A cart's rear axle is fastened to a swing arm at two places. At each, a square boss on the axle lies against a flat plate on the arm, and this part holds it there from behind.
- Boss: 44 × 44 mm with 4 mm corner radii; collars on the axle leave 40.6 mm of free length.
- Plate: 108 mm high, 40 mm wide, 6 mm thick, with holes for M8 bolts 42 mm above and below the axle's middle.
- The bolts come from the arm's side. M8 weld nuts (DIN 929, with a 10.5 mm centring collar) go on this part, since no spanner reaches behind it.
- Loads at one clamp: 4,000 N up when one wheel hits a bump, and 60 N m about the axle in braking.
- The joint must not rattle.
- Road spray; 800 a year.

A strap folded like a hat fits over the boss and brings two feet back to the bolts. I cut it from 4 mm S235, 40 mm wide, which leaves 0.3 mm to each collar. Bent with a 4 mm inside radius, it matches the boss's corners.

Inside it is 44.4 mm wide, so the square boss cannot turn. It is only 43 mm deep over a 44 mm boss. The feet therefore stand 1 mm off the plate, and the bolts squeeze the boss, not the plate.

Braking pulls one bolt with about 60 N m / 64 mm = 940 N. Over the 16 mm to the strap's leg that is 15 N m, or 140 MPa in a plain foot. The bump's 4,000 N shears the leg it presses on with 25 MPa and bends it too. It acts 19 mm behind the middle of the foot's thickness, which makes 76 N m. Even if both legs share that, 38 N m gives 360 MPa in a plain strap, and S235 yields at 235 MPa. So each outer corner between leg and foot has two 4 mm ribs welded in, 1 mm in from either edge, 24 mm up the leg and 24 mm out along the foot. They clear the weld nuts by 7 mm. With them the full 76 N m on one leg gives about 50 MPa at the foot. The ribbed strap still has to be tested.

Without ribs the feet bend before an M8 reaches its full preload. With them the legs still do, above the ribs, so the tightening torque has to be set by test on the ribbed strap. The plate's 9 mm holes leave room to line up both clamps. The feet's holes are 10.6 mm, since the weld nut's 10.5 mm collar would not go into a 9 mm hole.

The part in OpenSCAD (millimetres):

```openscad
// Axle clamp. x runs up and z rearward; the origin lies on the boss's rear face, level with the axle's middle.

$fn = 96;
eps = 0.01;

SIDES = [1, -1];  // the strap's upper end, then its lower
NUT_HOLE = 10.6;  // for the collar of an M8 weld nut
AXLE_BOSS = 44;
CLAMP_HOLE = 42;
CLAMP_SIZE = [108, 40];
CLAMP_T = 4;
CLAMP_GAP = 1;
RIB = 24;    // length up the leg and out along the foot
RIB_T = 4;   // thickness
RIB_Y = 17;  // from the strap's middle to the rib's
CORNER = 4;

leg = AXLE_BOSS / 2 + 0.2 + CLAMP_T;     // the faces that the ribs stand on
foot = CLAMP_GAP + CLAMP_T - AXLE_BOSS;

function arc(centre, r, from, to, steps = $fn / 4) =
    [for (i = [0 : steps])
        let (a = from + (to - from) * i / steps)
        centre + r * [cos(a), sin(a)]];

// Half of the strap's section, from its middle to beyond the foot's end.
// Each bend's inside radius is one thickness.
module half_section() {
    upper = [leg - 2 * CLAMP_T, -CLAMP_T];
    lower = [leg + CLAMP_T, foot + CLAMP_T];
    end = CLAMP_SIZE[0] / 2 + 1;
    polygon(concat(
        [[0, CLAMP_T]],
        arc(upper, 2 * CLAMP_T, 90, 0),
        arc(lower, CLAMP_T, 180, 270),
        [[end, foot], [end, foot - CLAMP_T]],
        arc(lower, 2 * CLAMP_T, 270, 180),
        arc(upper, CLAMP_T, 0, 90),
        [[0, 0]]
    ));
}

// A strap over the axle's boss, with rounded ends and a hole in each foot.
// Its feet stand clear of the axle plate, so that the bolts squeeze the axle's boss.
module strap() {
    difference() {
        intersection() {
            rotate([90, 0, 0])
                linear_extrude(CLAMP_SIZE[1] + 2, center = true)
                    union() {
                        half_section();
                        mirror([1, 0]) half_section();
                    }
            translate([0, 0, foot - CLAMP_T - 1])
                linear_extrude(AXLE_BOSS + CLAMP_T + 2)
                    offset(r = CORNER)
                        square([CLAMP_SIZE[0] - 2 * CORNER, CLAMP_SIZE[1] - 2 * CORNER], center = true);
        }
        for (s = SIDES)
            translate([s * CLAMP_HOLE, 0, foot - CLAMP_T - eps])
                cylinder(d = NUT_HOLE, h = CLAMP_T + 2 * eps);
    }
}

module rib() {
    rotate([90, 0, 0])
        linear_extrude(RIB_T, center = true)
            polygon([
                [leg - 1, foot - 1],
                [leg + RIB + 1, foot - 1],
                [leg - 1, foot + RIB + 1]
            ]);
}

// Two ribs are welded into each outer corner between leg and foot; they are drawn 1 mm into the strap.
module axle_clamp() {
    union() {
        strap();
        for (y = [-RIB_Y, RIB_Y])
            translate([0, y, 0]) {
                rib();
                mirror([1, 0, 0]) rib();
            }
    }
}

axle_clamp();
```
